Between the two driven axes of a robot thumb we need one link. The swing pin, 3 mm, lies along x through the origin. The bend pin, 3 mm, lies along y at z = 20.5.

- Bush noses: 10.1 mm apart on the swing pin, 11.7 mm on the bend pin.
- Each pin carries a worm wheel in its middle, 6 mm wide with a 5.7 mm hub radius. A 1.5 mm spring pin fixes each to the link: at y = 0.83, z = 3.91 for swing, and at x = −1.63, z = 16.85 for bend.
- A rod to the thumb's tip runs on a pressed pin with a 2 mm shank, at x = −1.22, z = 25.04, its shoulder at y = 5.
- Zero stops touch flat sides at y = 5, z = 7.2, and at x = −5, z = 13.3.

The bend drive gives up to 1.31 N m; the pinch bends the link with 1.2 N m. Dry, greased surroundings. Annual need: 1,000.

Two wheels on crossed pins ask for two crossed forks, back to back. They are milled as one piece of 7075, 10 mm square in its middle, and hard anodised because bushes and stops bear on it.

Each slot is 6.1 mm wide for the 6 mm wheel. Its floor lies 7.8 mm from its pin, 2.1 mm clear of the wheel's hub. That leaves a solid web of 4.9 mm between the forks. The swing end is rounded to 5 mm radius about its pin.

At the bend end, bosses of 2.7 mm radius widen the link to 11.6 mm, so only they meet the bushes, with 0.05 mm each side. The outline grows a small ear round the rod's pin, whose hole is gauged for a light press.

The forks' cheeks are 1.95 mm thick and 10 mm deep. The pinch's 1.2 N m over two of them, 65 mm³, gives 18 MPa before the holes are counted.

The model, in FreeCAD:

```python
"""Thumb carrier."""

import math
import FreeCAD as App
import Part
from FreeCAD import Vector

TEETH = 24
WHEEL_SLOT = 6.1
DRIVE_PIN_D, DRIVE_PIN_R = 1.5, 4  # also the overload fuse: it shears at 1.45 kN, or 5.8 N m, before the teeth yield at 7.3
BUSH_BORE = 3
CUTTER_R = 2.1
HUB_W = 10
SWING_REST = 12
CARRIER_L, CARRIER_FORK = 20.5, 7.8
THUMB_RISE = 39
THUMB_HUB_W, THUMB_BOSS_R = 11.6, 2.7
THUMB_CRANK = 4.7
THUMB_EYE = 1.9
CRANK_HOLE = 2
CRANK_ANGLE = 36  # both cranks lean so far toward the tip when open, so that the tip link stays clear of the encoder when closed
CRANK = (THUMB_CRANK * math.cos(math.radians(CRANK_ANGLE)), THUMB_CRANK * math.sin(math.radians(CRANK_ANGLE)))


def polar(r, degrees):
    return r * math.cos(math.radians(degrees)), r * math.sin(math.radians(degrees))


def belt(*circles):
    """The outline that runs anticlockwise round circles (u, v, r); r = 0 is a corner."""
    following = circles[1:] + circles[:1]
    spans = []
    for (u0, v0, r0), (u1, v1, r1) in zip(circles, following):
        way = math.atan2(v1 - v0, u1 - u0) - math.asin((r1 - r0) / math.hypot(u1 - u0, v1 - v0))
        out = Vector(math.sin(way), -math.cos(way), 0)
        spans.append((way, Vector(u0, v0, 0) + out * r0, Vector(u1, v1, 0) + out * r1))
    edges = []
    for (way, a, b), (next_way, c, _), (u, v, r) in zip(spans, spans[1:] + spans[:1], following):
        edges.append(Part.LineSegment(a, b).toShape())
        if r > 0:
            middle = way + (next_way - way) % (2 * math.pi) / 2
            on_arc = Vector(u + r * math.sin(middle), v - r * math.cos(middle), 0)
            edges.append(Part.Arc(b, on_arc, c).toShape())
    return Part.Face(Part.Wire(edges))


def plate(u0, u1, v0, v1, r=0.0):
    """A rectangle between its limits, with corner radius r."""
    return belt((u0 + r, v0 + r, r), (u1 - r, v0 + r, r), (u1 - r, v1 - r, r), (u0 + r, v1 - r, r))


def extrude_both(face, amount, rotation):
    """Extrude a face drawn in XY by amount each way, then turn it into its plane."""
    solid = face.translated(Vector(0, 0, -amount)).extrude(Vector(0, 0, 2 * amount))
    return solid.transformed(App.Placement(Vector(0, 0, 0), rotation).toMatrix())


def side(face, amount):
    """Sketch plane (y, z); it extrudes along x."""
    return extrude_both(face, amount, App.Rotation(Vector(1, 1, 1), 120))


def front(face, amount):
    """Sketch plane (x, z); it extrudes along y."""
    return extrude_both(face, amount, App.Rotation(Vector(1, 0, 0), 90))


def side_pin(d, y, z, amount=10):
    return Part.makeCylinder(d / 2, 2 * amount, Vector(-amount, y, z), Vector(1, 0, 0))


def front_pin(d, x, z, amount=10):
    return Part.makeCylinder(d / 2, 2 * amount, Vector(x, -amount, z), Vector(0, 1, 0))


BEND_WHEEL_TURN = 360 / TEETH  # puts the drive pin on the carrier's side, away from the working teeth


def on_carrier(y, z):
    rise = math.radians(THUMB_RISE)
    return z * math.sin(rise) - y * math.cos(rise), CARRIER_L + y * math.sin(rise) + z * math.cos(rise)


SWING_DRIVE_PIN = polar(DRIVE_PIN_R, 90 - SWING_REST)
CARRIER_ROD_PIN = on_carrier(*CRANK)
CARRIER_DRIVE_PIN = on_carrier(*polar(DRIVE_PIN_R, -90 - BEND_WHEEL_TURN))


def carrier_outline():
    half = HUB_W / 2
    return belt((-half, -half, 0), (half, -half, 0), (0, CARRIER_L, half), (*CARRIER_ROD_PIN, THUMB_EYE), (0, CARRIER_L, half))


def bend_fork():
    return plate(-WHEEL_SLOT / 2, WHEEL_SLOT / 2, CARRIER_L - CARRIER_FORK, CARRIER_L + 12, CUTTER_R)


half, clear = HUB_W / 2, CARRIER_FORK
carrier = front(carrier_outline(), half)
carrier = carrier.common(side(belt((0, 0, half), (0, 2 * CARRIER_L, half)), 10))
carrier = carrier.fuse(front_pin(2 * THUMB_BOSS_R, 0, CARRIER_L, THUMB_HUB_W / 2)).removeSplitter()
carrier = carrier.cut(front(plate(-WHEEL_SLOT / 2, WHEEL_SLOT / 2, -10, clear, CUTTER_R), 10))
carrier = carrier.cut(side(bend_fork(), 10))
for pin in (
    side_pin(BUSH_BORE, 0, 0),
    side_pin(DRIVE_PIN_D, *SWING_DRIVE_PIN),
    front_pin(BUSH_BORE, 0, CARRIER_L),
    front_pin(DRIVE_PIN_D, *CARRIER_DRIVE_PIN),
    front_pin(CRANK_HOLE, *CARRIER_ROD_PIN),
):
    carrier = carrier.cut(pin)

result = carrier.removeSplitter()
Part.show(result)
```
